Cover the battery opening at the back of a floor robot. Datum: the opening's centre, on the chassis' rear face.

- The opening is 336 mm wide and 142 mm high. M5 threads lie at ±182 mm across, at heights −55, 0 and 55. There are none along the top or bottom.
- A 3 mm foam gasket, squeezed to 2 mm, goes between.
- A 15 kg battery ends flush with the face; it may press outward with 150 N.
- A shelf runs 86 mm above the centre.
- Two casters swivel about points 188 mm behind the face and ±230 mm across. Their tyres sweep a radius of 165 mm, from the floor up to 34 mm above the centre.

One person must handle the cover easily. It gets spray from the wheels. Parts over 300 mm do not fit our tumbler. Quantity: 100 a year.

The difficulty is keeping a thin cover flat on its foam over 364 mm without screws. I fold a 25 mm flange outward along the top and bottom. Each flange has 2 × 25³ / 12 = 2,600 mm⁴ of stiffness; half of the flat plate has 57.

The sheet is 5052 aluminium, 2 mm thick: light, and it folds without cracking. It measures 386 × 170 mm, which leaves 14 mm above and below the opening for foam and bends, and the top stays 1 mm under the shelf.

A square flange corner would stand 165 mm from the caster's pivot, just where the tyre passes. The corners are therefore cut back, from full depth 45 mm in to 8 mm at the end, which leaves about 15 mm.

Six 5.5 mm holes take the screws. The cover is too long for the tumbler, so its edges are brushed by hand.

The part in build123d (millimetres):

```python
"""Battery hatch."""

from build123d import *

CLEAR = {3: 3.4, 4: 4.5, 5: 5.5, 6: 6.6, 8: 9, 10: 11}
EDGE_BREAK, EDGE_RUN = 0.25, 5  # large outer sheet pieces have every edge brushed; shorter runs and covered holes are drawn square
SKIN, SKIN_R = 2, 2
BAY_HATCH = (386, 170)
BAY_FLANGE = 25
BAY_FLANGE_END, BAY_FLANGE_TAPER = 8, 45  # the flanges' corners are cut back, 15 clear of the swivelling casters
BAY_SCREW_PITCH = (364, 55)
HIGH = (Align.CENTER, Align.CENTER, Align.MAX)
SIDES = (-1, 1)  # right, left


def outline(points, plane=Plane.XY, radius=0):
    with BuildSketch(plane) as sketch:
        turn = sum(a[0] * b[1] - a[1] * b[0] for a, b in zip(points, [*points[1:], points[0]]))
        Polygon(*(points if turn > 0 else points[::-1]), align=None)
        if radius:
            fillet(sketch.vertices(), radius)
    return sketch.sketch


def inset(points, distance):
    """The open line that runs at this distance to the left of the given one."""
    points = [Vector(*p) for p in points]
    normals = [Vector(0, 0, 1).cross((b - a).normalized()) for a, b in zip(points, points[1:])]
    pairs = zip([normals[0], *normals], [*normals, normals[-1]])
    return [tuple(p + (m + n) * (distance / (1 + m.dot(n))))[:2] for p, (m, n) in zip(points, pairs)]


def folded(points, plane, t=SKIN, r=SKIN_R):
    """The section of a bent sheet that lies to the left of this line; r is the inside radius, or one for each bend."""
    other = inset(points, t)
    radii = r if isinstance(r, tuple) else [r] * (len(points) - 2)
    with BuildSketch(plane) as sketch:
        Polygon(*points, *reversed(other), align=None)
        for k, radius in enumerate(radii, 1):
            a, b, c = (Vector(*p) for p in points[k - 1 : k + 2])
            leftward = (b - a).cross(c - b).Z > 0
            for corner, size in ((points[k], radius + t * leftward), (other[k], radius + t * (not leftward))):
                fillet(sketch.vertices().sort_by_distance(Vector(*corner))[0], size)
    return sketch.sketch


def drill(d, depth, places):
    with Locations(*places):
        Cylinder(d / 2, depth, align=HIGH, mode=Mode.SUBTRACT)


BAY_SCREWS = [Pos(s * BAY_SCREW_PITCH[0] / 2, k * BAY_SCREW_PITCH[1]) for s in SIDES for k in (-1, 0, 1)]


def battery_hatch_blank():
    """Its inner face is at z = 0; two flanges keep it flat on its gasket."""
    half = BAY_HATCH[1] / 2
    with BuildPart() as hatch:
        extrude(folded([(-half, BAY_FLANGE), (-half, 0), (half, 0), (half, BAY_FLANGE)], Plane.YZ), amount=BAY_HATCH[0] / 2, both=True)
        end = BAY_HATCH[0] / 2
        for s in SIDES:
            corner = [(s * end, BAY_FLANGE_END), (s * end, BAY_FLANGE), (s * (end - BAY_FLANGE_TAPER), BAY_FLANGE)]
            extrude(outline(corner, Plane.XZ), amount=half, both=True, mode=Mode.SUBTRACT)
        drill(CLEAR[5], SKIN, [Pos(0, 0, SKIN) * p for p in BAY_SCREWS])
    return hatch.part


blank = battery_hatch_blank()
d = 0
mouths = ()

with BuildPart() as piece:
    add(blank)
    normals = {edge: [] for edge in piece.edges() if edge.length > EDGE_RUN and not edge.is_closed}
    for face in piece.faces():
        for edge in filter(normals.__contains__, face.edges()):
            normals[edge].append(face.normal_at(edge @ 0.5))
    chamfer([edge for edge, (a, b) in normals.items() if a.get_angle(b) > 30], EDGE_BREAK)
    if mouths:
        with Locations(*mouths):
            Cone(d / 2 - EDGE_BREAK, d / 2 + EDGE_BREAK, 2 * EDGE_BREAK, align=HIGH, mode=Mode.SUBTRACT)

result = piece.part
```
